People set a gripper's force and speed by pressing two switches through this front skin, which also keeps dirt out of the panel; 500 a year are needed. It is bonded to a flat 70 x 30 plate behind a 53 x 28 housing window, and a foam seal with a 52.4 x 27 opening presses on its edge; screw heads begin 28.6 mm either side of the centre. From that centre the switches lie at (6.5, 1.8) and (18.7, 1.8), 2.4 mm lenses stand 0.9 proud of the plate at (-20, 7.7), (-12, 7.7), (-4, 7.7), (-18.5, -1.8) and (-6, -1.8), and five 3 mm lenses at a pitch of 7.7 along y -9.6; the upper three lamps show a rising level, which should be marked.

A key that is pressed through the skin has to flex for years without cracking, which polyester film does well. It is 0.28 thick, embossed hot over a tool and then cut to outline.

The film measures 56 x 30. It reaches past the window on all sides, so the foam has an edge to seal on, and it ends before the screw heads.

Each key is a raised square of 9.6, 0.5 high, with a shallow dome 0.2 higher in the middle. A finger finds it without looking, and 2.6 mm of flat film separates the two. The film stays unglued round the keys so that they can move.

Five holes of 2.6 let the small lenses through. The blue row shares one slot of 45 x 3.4, which is simpler to cut than five holes and reads as a bar. A wedge engraved 0.1 deep under the upper lamps marks the rising level.

CAD program (CadQuery, mm):

```python
"""Membrane."""

import cadquery as cq

PANEL_H = 30
MEMBRANE_W, MEMBRANE_T = 56, 0.28  # overlay film, left unglued round the keys
KEYS, KEY_W, KEY_R, KEY_RISE, KEY_DOME_D, KEY_DOME = [(6.5, 1.8), (18.7, 1.8)], 9.6, 2.5, 0.5, 8, 0.2
LAMPS = [(-20, 7.7), (-12, 7.7), (-4, 7.7), (-18.5, -1.8), (-6, -1.8)]
LAMP_HOLE = 2.6
STRIP_Y = -9.6
STRIP_W = 45
STRIP_H = 3.4
WEDGE, WEDGE_R, ENGRAVE = [(-20, 2.2), (-3.7, 2.2), (-3.7, 4.6), (-20, 3.3)], 0.5, 0.1  # the scale of the three lamps


def rounded_rect(width, height, radius):
    return cq.Sketch().rect(width, height).vertices().fillet(radius).reset()


def key_emboss(z):
    """What the two keys add over the level z: a square pillow with a round dome."""
    ball = (KEY_DOME_D**2 / 4 + KEY_DOME**2) / (2 * KEY_DOME)
    top = z + KEY_RISE
    crown = top + KEY_DOME
    pillow = (
        cq.Workplane("XY")
        .placeSketch(
            rounded_rect(KEY_W, KEY_W, KEY_R).moved(cq.Location(cq.Vector(0, 0, z))),
            rounded_rect(KEY_W - KEY_RISE, KEY_W - KEY_RISE, KEY_R - KEY_RISE / 2).moved(
                cq.Location(cq.Vector(0, 0, top))
            ),
        )
        .loft(ruled=True)
    )
    mid_x = KEY_DOME_D / 4
    dome = (
        cq.Workplane("XZ")
        .moveTo(0, top)
        .lineTo(KEY_DOME_D / 2, top)
        .threePointArc((mid_x, crown - ball + (ball**2 - mid_x**2) ** 0.5), (0, crown))
        .close()
        .revolve(360, (0, 0, 0), (0, 1, 0))
    )
    key = pillow.union(dome).val()
    return cq.Workplane("XY").pushPoints(KEYS).eachpoint(lambda loc: key.moved(loc))


def membrane_blank():
    return (
        cq.Workplane("XY")
        .placeSketch(rounded_rect(MEMBRANE_W, PANEL_H, 1))
        .extrude(MEMBRANE_T)
        .cut(cq.Workplane("XY").pushPoints(LAMPS).circle(LAMP_HOLE / 2).extrude(MEMBRANE_T))
        .cut(
            cq.Workplane("XY", origin=(0, STRIP_Y, 0))
            .placeSketch(rounded_rect(STRIP_W, STRIP_H, 0.6))
            .extrude(MEMBRANE_T)
        )
    )


wedge = (
    cq.Workplane("XY", origin=(0, 0, MEMBRANE_T))
    .placeSketch(cq.Sketch().polygon(WEDGE + WEDGE[:1]).vertices().fillet(WEDGE_R).reset())
    .extrude(-ENGRAVE)
)

result = (
    membrane_blank()
    .union(key_emboss(MEMBRANE_T))
    .cut(key_emboss(0))
    .cut(wedge)
)
```
